Please design the front half of a motor drive's pull-out operator panel; 20,000 a year. z is from the circuit board's front, x and y from the panel's centre.

The back half is 85 × 131 mm, with its rim at z = 0. Screws of 2.2 mm come through it and the board at (±12.5, −41) and (±30, 52). Two films, 0.5 mm thick and 78 mm wide, finish the face at z = 9.

Eight 13.5 mm key caps stand at (±24.5, −14.5), (±24.5, −31.5), (±24.5, −48.5), (0, −33) and (0, −50). Their 15.5 mm flanges rest forwards at z = 6.7; a 2.4 mm lug on each reaches 10 mm right, to keep it upright. Stroke is 1.2 mm. Under them a silicone mat, 1 mm thick, lies loose on the board from x = −38 to 38 and y = −58.5 to −6.5, with a dome for each key and 5 mm holes round the lower two screws; the front half must hold it down. A 7 mm encoder bush stands at (0, −13), five digits at y = 29.5, eight lamps at y = 18 and 41.

The pocket's sprung beads, 10 mm wide, reach x = ±41.9 at y = ±36. A finger pulls the panel out by its top edge.

Nearly every feature here belongs to something that shows through the face or sits behind it, so I mould them all in one piece, in flame-retardant PC-ABS.

The face is 2.3 mm thick, with a 0.5 mm recess that brings the films flush. Holes of 14 mm pass the key caps with 0.25 mm all round and stop their flanges. Each key's lug runs between two pins with 0.2 mm on either side, so the key stays upright. The pins are 3 mm long and guide it through the whole stroke.

Four bosses reach the board, while the rim ends 0.2 mm short of the back half. The screws therefore clamp the board and not the rim.

For pulling out, the top edge has a hollow 23 mm wide, under a 1.2 mm lip that the fingertip catches. A slide in the mould forms it. Notches 1.1 mm deep in the sides give the pocket's beads room to spring in, and leave 1.2 mm of wall.

CAD program (CadQuery, mm):

```python
"""Keypad front."""

import cadquery as cq


def both(x, *ys):
    """Places left and right of the centre line."""
    return [(side * x, y) for y in ys for side in (-1, 1)]


RIM = 2.3
PLAY = 0.2
PAD_W = 85
PAD_H = 131
PAD_D = 18
PAD_R = 2
PAD_SPLIT = 9
FILM_W, FILM_T = 78, 0.5
WINDOW_ARC = (56, 62)
FACE_ARC = (-57, -62.5)
KEY_HOLE = 14
KEY_X = 24.5
DARK_KEYS, RUN_KEY, STOP_KEY = both(KEY_X, -14.5, -31.5) + [(0, -33), (0, -50)], *both(KEY_X, -48.5)
KEYS = DARK_KEYS + [RUN_KEY, STOP_KEY]
KNOB_Y = -13
LAMPS, DIGIT_Y, DIGIT_PITCH = [(x * 18.4, y) for y in (41, 18) for x in (-1.5, -0.5, 0.5, 1.5)], 29.5, 11
MAT_T = 1
KEY_LUG = 2.4
LUG_REACH = 10
GUIDE_D = 1.6
PAD_SCREWS = both(12.5, -41) + both(30, 52)
CATCHES = (-36, 36)
CATCH_W = 12


def rounds(places, d, start, end, draft=0):
    """Round bosses or holes."""
    return (
        cq.Workplane("XY", origin=(0, 0, start))
        .pushPoints(places)
        .circle(d / 2)
        .extrude(end - start, taper=draft)
    )


def blocks(places, w, h, start, end, draft=0, r=0):
    """Rectangular pads or windows."""
    plane = cq.Workplane("XY", origin=(0, 0, start)).pushPoints(places)
    if r:
        outline = plane.placeSketch(cq.Sketch().rect(w, h).vertices().fillet(r))
    else:
        outline = plane.rect(w, h)
    return outline.extrude(end - start, taper=draft)


CENTRE = [(0, 0)]


def film(top, bottom, margin=0):
    """A strip of the keypad's face between two arcs."""
    x = FILM_W / 2 + margin
    return (
        cq.Workplane("XY")
        .moveTo(x, top[0] + margin)
        .threePointArc((0, top[1] + margin), (-x, top[0] + margin))
        .lineTo(-x, bottom[0] - margin)
        .threePointArc((0, bottom[1] - margin), (x, bottom[0] - margin))
        .close()
        .extrude(FILM_T)
        .edges("|Z")
        .fillet(1)
    )


FRONT_D, HOLLOW_W = PAD_D - PAD_SPLIT, 23
KNOB_HOLE, NOTCH_W, NOTCH_H = 8, CATCH_W - 1.5, 3

ceiling = FRONT_D - RIM
shell = blocks(CENTRE, PAD_W, PAD_H, PLAY, FRONT_D, 1, r=PAD_R).faces(">Z").edges().fillet(0.6)
cavity = (
    blocks(CENTRE, PAD_W - 2 * RIM, PAD_H - 2 * RIM, PLAY, ceiling, 1, r=1)
    .faces(">Z")
    .edges()
    .fillet(0.6)
)

# finger hollow
hollow = (
    cq.Workplane("XZ", origin=(0, PAD_H / 2, FRONT_D - 1.2))
    .ellipse(HOLLOW_W / 2, 6.5)
    .extrude(1.3)
    .cut(
        cq.Workplane("XY", origin=(0, PAD_H / 2, FRONT_D - 1.2))
        .box(HOLLOW_W + 2, 10, HOLLOW_W, centered=(True, True, False))
    )
)

guides = [(x + LUG_REACH - 1, y + side * ((KEY_LUG + GUIDE_D) / 2 + PLAY)) for x, y in KEYS for side in (-1, 1)]

front = (
    shell.cut(cavity)
    .cut(film(WINDOW_ARC, FACE_ARC, PLAY).translate((0, 0, FRONT_D - FILM_T)))
    .cut(hollow)
    .cut(rounds(KEYS, KEY_HOLE, ceiling, FRONT_D))
    .cut(rounds([(0, KNOB_Y)], KNOB_HOLE, ceiling, FRONT_D))
    .cut(blocks(LAMPS, 10, 4, ceiling, FRONT_D, r=1))  # openings behind the window
    .cut(blocks([(0, DIGIT_Y)], 5 * DIGIT_PITCH + 2, 15, ceiling, FRONT_D, r=1))
    .union(rounds(PAD_SCREWS, 5, ceiling, 0, 1))
    .cut(rounds(PAD_SCREWS, 1.75, 0, ceiling + 0.5))
    .union(rounds(both(35, -23, -40), 2, ceiling, MAT_T - 0.15, 1))  # pins that hold the mat on the board
    .union(rounds(guides, GUIDE_D, ceiling, ceiling - 3, 1))  # each key's lug runs between two pins
    .cut(blocks(both(PAD_W / 2, *CATCHES), 2.2, NOTCH_W, 0, NOTCH_H))  # take the holder's beads
)

result = front
```
